A cutting plotter's front rail, 1,754 mm long between end caps, carries one end of a moving gantry. From mid-length (x, positive toward the drive), underside (z) and table-side face (u, outward): a 15 mm guide rail, 1,640 long with M4 screws every 60, seats at u 7.5, centred at z 50. M8 screws at u −21 hold pedestals at x −675, −635, 565 and 605, and bearers at −862.5, −97.5 and 667.5. An 18 mm shaft passes at x 840, z 40; its block and an idler bracket at x −845 each take two M5 screws, 48 apart. Buffer blocks take M4 screws at x ±838.5 and ±848.5, z 81. Above z 76 a 3 mm strip lies flush inside, on M4 screws at x 0, ±400 and ±800, z 85; a 2.5 mm cover floor screws on from below at u 20, with M4 at x −800, −400, −100, 300 and 780. M4 screws from below also hold the table's end sheets at x ±868, u −35 and −6, a drive guard at x 700 and 835, u −21, and the stop button's bracket at x −574 and −526, u −21. The keypad's lead passes through a 20 mm hole at x −494, z 20.5. Worst load is 450 N at midspan; 200 a year.

One constant section has to hold a straight guide, stand on the pedestals and take the covers, so it is an aluminium extrusion. An upright wall 9 mm thick and 98 mm high gives most of the stiffness, about 1.09 million mm⁴ with its flanges. Over the 1,240 mm between pedestals, 450 N sags it 0.24 mm.

An extruded face isn't straight enough for the guide, so a groove 16 mm wide and 1.5 mm deep is routed along the wall. The rail rests on its floor and lower flank. An 8 mm flange reaches 40 mm inward for the M8 screws. Outside, a ledge starts 2.5 mm above the underside, so the cover's floor ends flush. Above z 76 the wall loses 3 mm for the strip. The shaft passes through a 33 mm hole.

The part in OpenSCAD (millimetres):

```openscad
// Front profile. Here +x points away from the drive, against the x of the brief, so side = -1 reverses the holes' places; y is u.

$fn = 96;
eps = 0.01;

CLEAR_M8 = 9;
STAND_X = -35;
STAND_SPAN = 1240;
TOP_BAR_BOLTS = 40;
TABLE_L = 1760;
CAP_T = 3;
RAIL_L = TABLE_L - 2 * CAP_T;
FLANGE_W = 40;
FLANGE_T = 8;
WALL_T = 9;
WALL_STEP = 76;
WALL_H = 98;
LEDGE_U = 29;
SKIN = 2.5;  // thickness of the cover's floor, which lies under the ledge
RIDGE_LEG = 3;
BOLT_U = -21;  // the bolts' play lets the front rail be set parallel to the rear one with a dial gauge
BEARER_SINK = [15.5, 4.5];  // diameter, depth
RIDGE_SCREWS = [-800, -400, 0, 400, 800];
RIDGE_SCREW_Z = 85;
COVER_SCREWS = [-800, -400, -100, 300, 780];
COVER_SCREW_U = 20;
TRIM_SCREWS = [for (x = [-1, 1], u = [-35, -6]) [x * 868, u]];
GUARD_SCREWS = [700, 835];
CABLE_HOLE = 20;
CABLE_HOLE_Z = 20.5;
CABLE_XS = [-494];
STOP_X = -550;
STOP_SCREWS = [-24, 24];
BED_X = [-875, 680];
BED_MID = (BED_X[0] + BED_X[1]) / 2;
END_BAR = 25;
BEARER_XS = [BED_X[0] + END_BAR / 2, BED_MID, BED_X[1] - END_BAR / 2];
GUIDE_W = 15;
GUIDE_PITCH = 60;
BUFFER_L = 16;
STOP_BLOCK_SCREWS = [18.5, 28.5];
X_RAIL_L = 1640;
X_RAIL_Z = 50;
X_SEAT_U = 7.5;  // a milled groove; the rail lies on its floor and its lower flank
X_SEAT_W = 16;
X_TRAVEL = 1504;  // between the buffers; 1500 are used
X_BUFFER_Z = 81;
SHAFT_X = 840;
SHAFT_Z = 40;
IDLER_X = -845;
BEARING_PASS = 33;
BLOCK_SCREW = 24;
SADDLE_L = 104;
X_STOP = (X_TRAVEL + SADDLE_L) / 2 + BUFFER_L;
BOTH = [-1, 1];

function guide_holes(pitch, length) =
    let (count = floor((length - 10) / pitch) + 1)
    [for (k = [0 : count - 1]) (k - (count - 1) / 2) * pitch];

PEDESTAL_XS = [for (s = BOTH) STAND_X + s * STAND_SPAN / 2];
STAND_BOLTS = [for (x = PEDESTAL_XS, s = BOTH) x + s * TOP_BAR_BOLTS / 2];
side = -1;

// Holes through the wall, at [x, z]
module drill_wall(points, d) {
    for (p = points)
        translate([p[0], WALL_T + eps, p[1]])
            rotate([90, 0, 0])
                cylinder(d = d, h = WALL_T + 2 * eps);
}

// Holes from the underside, at [x, u]; through the flange unless a depth is given
module drill_flange(points, d, depth = FLANGE_T + eps) {
    for (p = points)
        translate([p[0], p[1], -eps])
            cylinder(d = d, h = depth + eps);
}

module side_section() {
    polygon([
        [-FLANGE_W, 0], [WALL_T, 0], [WALL_T, SKIN], [LEDGE_U, SKIN],
        [LEDGE_U, FLANGE_T], [WALL_T, FLANGE_T], [WALL_T, WALL_H],
        [RIDGE_LEG, WALL_H], [RIDGE_LEG, WALL_STEP], [0, WALL_STEP],
        [0, FLANGE_T], [-FLANGE_W, FLANGE_T]
    ]);
}

module profile() {
    difference() {
        rotate([90, 0, 90])
            linear_extrude(height = RAIL_L, center = true)
                side_section();

        // Seat of the guide rail
        translate([-RAIL_L / 2 - eps, X_SEAT_U, X_RAIL_Z - GUIDE_W / 2])
            cube([RAIL_L + 2 * eps, WALL_T - X_SEAT_U + eps, X_SEAT_W]);

        // Wall
        drill_wall([for (x = guide_holes(GUIDE_PITCH, X_RAIL_L)) [x, X_RAIL_Z]], 4);
        drill_wall([for (x = RIDGE_SCREWS) [x, RIDGE_SCREW_Z]], 4);
        drill_wall([for (x = STOP_BLOCK_SCREWS, s = BOTH) [s * (X_STOP + x), X_BUFFER_Z]], 4);
        drill_wall([for (x = [IDLER_X, SHAFT_X], s = BOTH) [side * x, SHAFT_Z + s * BLOCK_SCREW]], 5);
        drill_wall([[side * SHAFT_X, SHAFT_Z]], BEARING_PASS);
        drill_wall([for (x = CABLE_XS) [side * x, CABLE_HOLE_Z]], CABLE_HOLE);

        // Flange and ledge
        drill_flange([for (x = concat(STAND_BOLTS, BEARER_XS)) [side * x, BOLT_U]], CLEAR_M8);
        drill_flange([for (x = BEARER_XS) [side * x, BOLT_U]], BEARER_SINK[0], BEARER_SINK[1]);
        drill_flange([for (p = TRIM_SCREWS) [side * p[0], p[1]]], 4);
        drill_flange([for (x = GUARD_SCREWS) [side * x, BOLT_U]], 4);
        drill_flange([for (x = COVER_SCREWS) [side * x, COVER_SCREW_U]], 4);
        drill_flange([for (x = STOP_SCREWS) [x - STOP_X, BOLT_U]], 4);
    }
}

profile();
```
